Behind the hatch of a serving robot, a 5 kg battery slides in from the rear and must be kept pressed forward against its stop. Measure from the middle of the battery's rear face and from its underside. Two upright brackets offer M4 threads 84 mm to each side, 46 mm up, on faces that lie 32 mm behind the battery. Between battery and part goes a foam pad of 100 x 24 mm, 5 mm thick once squeezed. Two leads cross behind the battery, so the space between 20 and 62 mm up is free; the battery's plug and finger grip begin 74 mm up. Pulling away up a ramp, the battery pushes back with about 8 N, and jolts at door sills add to that. Dealers take the part off to change the battery. The volume is 1,000 a year.

The brackets' faces stand 32 mm behind the battery but the pad needs its support at 5 mm, so a flat bar won't do. A strip bent to a hat reaches forward by 27 mm, and its two wings lie on the brackets.

I use 2 mm S235, 26 mm wide, which covers the 24 mm pad. Centred 46 mm up, it spans 33 to 59 mm, between the two leads and well below plug and grip. The crown is 116 mm long, enough for the 100 mm pad.

As a simple beam over the 168 mm between screws, 8 N gives 8 x 168 / 4 = 336 N mm. The section has 26 x 2² / 6 = 17.3 mm³, so that is 19 MPa, which leaves room for the pad's pressure and for jolts.

It is laser-cut, bent four times and zinc plated. Two 4.5 mm holes take the M4 screws, so a dealer frees it from behind.

CAD program (build123d, mm):

```python
"""Battery strap."""

from functools import cache
from build123d import *

LIGHT_SHEET = 2
CLEAR = {2: 2.4, 3: 3.4, 4: 4.5, 5: 5.5, 6: 6.6, 8: 9}  # clearance holes by thread
BATTERY_L = 186
BATTERY_Y = 83
STRAP_W, STRAP_Z, STRAP_HALF = 26, 133, 58
FOAM = 5
PANEL_SEAT = 208
PANEL_SCREW_X = 84
BATTERY_BACK = BATTERY_Y + BATTERY_L / 2
SIDES = (-1, 1)


def pair(x, y):
    return [(s * x, y) for s in SIDES]


def across(y):
    """The upright plane at y, with x to the right and z up; its normal points forward."""
    return Plane.XZ.offset(-y)


def bent(points, thickness):
    """The section of a bent sheet, from the corners of its middle line."""
    with BuildSketch() as section:
        with BuildLine():
            FilletPolyline(*points, radius=1.5 * thickness)
        trace(line_width=thickness)
    return section.sketch


def holes(*groups):
    """Circles from (diameter, places) pairs; a tapped hole has its thread's major diameter."""
    with BuildSketch() as pattern:
        for d, places in groups:
            with Locations(*places):
                Circle(d / 2)
    return pattern.sketch


@cache
def make_battery_strap():
    """Screwed across the panel brackets, it presses the battery forward, toward -y.
    Drawn in the robot's place: the battery's rear face lies at y = 176 and its underside at z = 87."""
    t = LIGHT_SHEET
    middle, wing, end = BATTERY_BACK + FOAM + t / 2, PANEL_SEAT + t / 2, PANEL_SCREW_X + 9
    with BuildPart() as strap:
        extrude(Pos(0, 0, STRAP_Z) * bent([(-end, wing), (-STRAP_HALF, wing), (-STRAP_HALF, middle), (STRAP_HALF, middle), (STRAP_HALF, wing), (end, wing)], t), STRAP_W / 2, both=True)
        extrude(across(PANEL_SEAT) * holes((CLEAR[4], pair(PANEL_SCREW_X, STRAP_Z))), -t, mode=Mode.SUBTRACT)
    return strap.part


result = make_battery_strap()
```
